The ram of a press brake is a 50 mm steel plate that slides on rails behind it. This pad carries the right-hand guide hook on the ram's rear face.

Datum: the inner edge of the face on which the hook seats, at the hook's mid-height; x outward, y forward to the ram, z up.

- Ram's rear face: y = 45. A window for the cylinder rod's nut goes right through the ram, from x = 69.5 to 145.5 and z = -103 to -33.
- Hook: z from -105 to 105, held by three M16 screws at x = 20, z = -72, 0 and 72, which reach 27 mm in.
- A sliding liner is bonded beside it, from x = 45.5 to 129.5.
- A cylinder's seat overhangs from z = 92 upward; switch gear begins at x = 143.

The ram is highly stressed above z = 32. Nothing may be attached to it there.

Taking 2% of the 800 kN press force as side thrust, each guide sees 8 kN. 300 right-hand pads a year.

The pad fills the 45 mm between hook and ram, so it is a solid block of S235, which welds readily to the ram. It is 130 mm wide, enough to back the whole width of the liner. It runs from z = -105 to 88, which leaves 4 mm under the cylinder's seat.

It is welded along its foot and up both sides, but only to z = 32. Above that its back is cut 4 mm clear of the ram, so neither weld nor contact disturbs the stressed zone. The upper part still supports hook and liner. On the outer side the window leaves next to nothing to weld to below z = -33, so that seam runs only from there to z = 32. With 65 mm there, 137 mm on the inner side and 130 mm along the foot, 8 kN comes to 24 N per millimetre of seam, which is light work for a fillet weld.

The hook's seat is milled after welding, because welding would pull a finished face out of true. The three M16 threads are 30 mm deep for the 27 mm of screw.

The part in build123d (millimetres):

```python
"""Right guide pad. Its origin, like the hook's, is on the inner edge of the face between them. The finished pad lies toward -x, which is outward here."""

import math
from build123d import *

INNER_X, SIDE_T = 1050, 45
OUTER_X = INNER_X + SIDE_T
NOSE_Y = -105
RAM_T = 50
RAM_EAR = 1385
GUIDE_X, GUIDE_LOW, HOOK_H = 965, 1188, 210
RAIL_T = 30
LINER_T = 5
RAIL_FRONT = NOSE_Y + RAIL_T
PAD_Y = RAIL_FRONT + LINER_T
PAD_TOP, PAD_WELD_TOP, PAD_RELIEF = RAM_EAR - 4, RAM_EAR - 60, 4  # above its welds the pad stands clear of the ram's stressed zone, and it ends under the cylinder's seat
HOOK_SCREW_X = 20
HOOK_ZS = (-72, 0, 72)
GUIDE_Z = GUIDE_LOW + HOOK_H / 2
G14, G12, G1 = 13.16, 20.96, 33.25  # pipe threads
METRIC = {3: (0.5, 3.4, 5.5, 6.5, 5.5, 2, 2.4), 4: (0.7, 4.5, 7, 8, 7, 2.8, 3.2), 5: (0.8, 5.5, 8.5, 10, 8, 3.5, 4.7), 6: (1, 6.6, 10, 11, 10, 4, 5.2),
          8: (1.25, 9, 13, 15, 13, 5.3, 6.8), 10: (1.5, 11, 16, 18, 16, 6.4, 8.4), 12: (1.75, 13.5, 18, 20, 18, 7.5, 10.8),
          16: (2, 17.5, 24, 26, 24, 10, 14.8), 20: (2.5, 22, 30, 33, 30, 12.5, 18), 24: (3, 26, 36, 40, 36, 15, 21.5)}
PITCH, CLEAR, CAP_HEAD, COUNTERBORE, FLATS, HEX_HEAD, NUT_HEIGHT = ({d: row[k] for d, row in METRIC.items()} for k in range(7))
CAVITY_10 = 22.23
PITCH |= {G14: 1.337, G12: 1.814, G1: 2.309, CAVITY_10: 1.814}
CUT = Mode.SUBTRACT
WAY = {"x": (1, 0, 0), "y": (0, 1, 0), "z": (0, 0, 1), "-x": (-1, 0, 0), "-y": (0, -1, 0), "-z": (0, 0, -1)}
CENTRE = [(0, 0)]


def across(axis, where):
    return {"x": Plane.YZ.offset(where), "y": Plane.XZ.offset(-where), "z": Plane.XY.offset(where)}[axis]


def outline(corners):
    """A sketch through corners (u, v) or (u, v, radius)."""
    if sum(a[0] * b[1] - b[0] * a[1] for a, b in zip(corners, [*corners[1:], corners[0]])) < 0:
        corners = corners[::-1]
    with BuildSketch() as sketch:
        Polygon(*[c[:2] for c in corners], align=None)
        for u, v, radius in (c for c in corners if len(c) == 3 and c[2]):
            fillet(sketch.vertices().sort_by_distance((u, v, 0))[0], radius)
    return sketch.sketch


def prism(axis, section, start, end, mode=Mode.ADD):
    section = outline(section) if isinstance(section, list) else section
    extrude(across(axis, min(start, end)) * section, abs(end - start), dir=WAY[axis], mode=mode)


def block(x0, x1, y0, y1, z0, z1, mode=Mode.ADD):
    with Locations(((x0 + x1) / 2, (y0 + y1) / 2, (z0 + z1) / 2)):
        Box(abs(x1 - x0), abs(y1 - y0), abs(z1 - z0), mode=mode)


def boss(axis, d, start, end, places=CENTRE, mode=Mode.ADD):
    with BuildSketch() as rounds:
        with Locations(*places):
            Circle(d / 2)
    prism(axis, rounds.sketch, start, end, mode)


def bore(axis, d, start, end, places=CENTRE):
    boss(axis, d, start, end, places, CUT)


def tapped(axis, d, face, depth, places=CENTRE):
    """Blind threads; the core hole runs three pitches on. depth has the sign of the way in."""
    bore(axis, d, face, face + depth, places)
    bore(axis, round(d - PITCH[d], 1), face, face + depth + math.copysign(3 * PITCH[d], depth), places)


def handed(side):
    """Pieces are drawn as the left one; this mirrors the open part into the right one."""
    if side < 0:
        mirror(about=Plane.YZ, mode=Mode.REPLACE)


side = -1

width, back, top = OUTER_X - GUIDE_X, -RAM_T / 2 - PAD_Y, PAD_TOP - GUIDE_Z
with BuildPart() as pad:
    block(0, width, 0, back, -HOOK_H / 2, top)
    block(0, width, back - PAD_RELIEF, back, PAD_WELD_TOP - GUIDE_Z, top, CUT)
    tapped("y", 16, 0, 30, [(HOOK_SCREW_X, z) for z in HOOK_ZS])
    handed(side)

result = pad.part
```
